Hold a battery cell down in a floor robot, please. The cell is a cylinder, 18.4 mm across and 68 long, lying level in a cradle that already stops it sideways and endways. A foam pad under it pushes it up with about 1.5 N.

Take the cell's axis as datum. Two posts stand on either side of it, 13.5 mm away, at the cell's mid-length; their tops are 1.8 mm above the axis, with 1.75 mm pilots 5.9 deep. The cell weighs 36 g; if the robot is set down hard, allow 20 N upward. It must not rattle, and nothing sharp or conductive may touch its thin plastic sleeve. It gets warm while charging, up to 45 °C. One per robot, 200,000 a year.

An insulating part with a smooth curve is what the sleeve needs, so this is a moulded ABS arch, 10 mm wide and 1.6 mm thick at its crown.

Its inner radius is 9.5 mm, slightly more than the cell's 9.2. The arch is set so that its crown just meets the cell when the feet stand on the posts. The foam keeps the cell pressed against it, which stops the rattle, and the screws can't crush the cell.

The feet are 1.6 mm thick, with 2.5 mm holes for two 2.2 x 6.5 screws. A 20 N jolt puts 10 N on each foot. The arch begins 3.0 mm from the screw's axis, so the stress there is 10 × 3.0 / 4.3 = 7 MPa, far below what warm ABS bears.

The mould parts under the feet, with the arch cored from below. The sides taper by 1° for release. The arch's two inner edges have a 0.5 mm radius. Square edges would lie on the sleeve at the crown, just where the mould's halves meet and can leave flash. The radius also moves the flash 0.5 mm off the sleeve.

The model, in CadQuery:

```python
"""Cell strap. The origin is midway between the posts, level with their tops: 1.8 above the cell's axis, which runs along x.
CELL_Z and STRAP_Z are the heights of that axis and of the posts' tops above the floor the robot stands on."""

import cadquery as cq

DRAFT = 1
SMALL_HOLE = 2.5
CELL_D = 18.4
CELL_Z = 22.2
BAY_D = 19
STRAP_Z, STRAP_SPAN = 24, 27

rise = CELL_Z - STRAP_Z - (BAY_D - CELL_D) / 2  # its crown bears on the cell

plan = cq.Sketch().rect(10, STRAP_SPAN + 6.8).vertices().fillet(2.5)
envelope = cq.Workplane("XY").placeSketch(plan).extrude(11, taper=DRAFT)
feet = cq.Workplane("XY").box(12, STRAP_SPAN + 7, 1.6, centered=(True, True, False))
bay = cq.Workplane("YZ").center(0, rise).circle(BAY_D / 2).extrude(6, both=True)
holes = cq.Workplane("XY").rarray(1, STRAP_SPAN, 1, 2).circle(SMALL_HOLE / 2).extrude(1.6)

strap = (
    cq.Workplane("YZ")
    .center(0, rise)
    .circle(BAY_D / 2 + 1.6)
    .extrude(6, both=True)
    .union(feet)
    .cut(bay)
    .intersect(envelope)
)
inside = strap.faces(cq.selectors.NearestToPointSelector((0, 0, 0)))
strap = inside.edges("not |X").fillet(0.5)  # no sharp edge or flash on the cell's sleeve
strap = strap.cut(holes)

result = strap
```
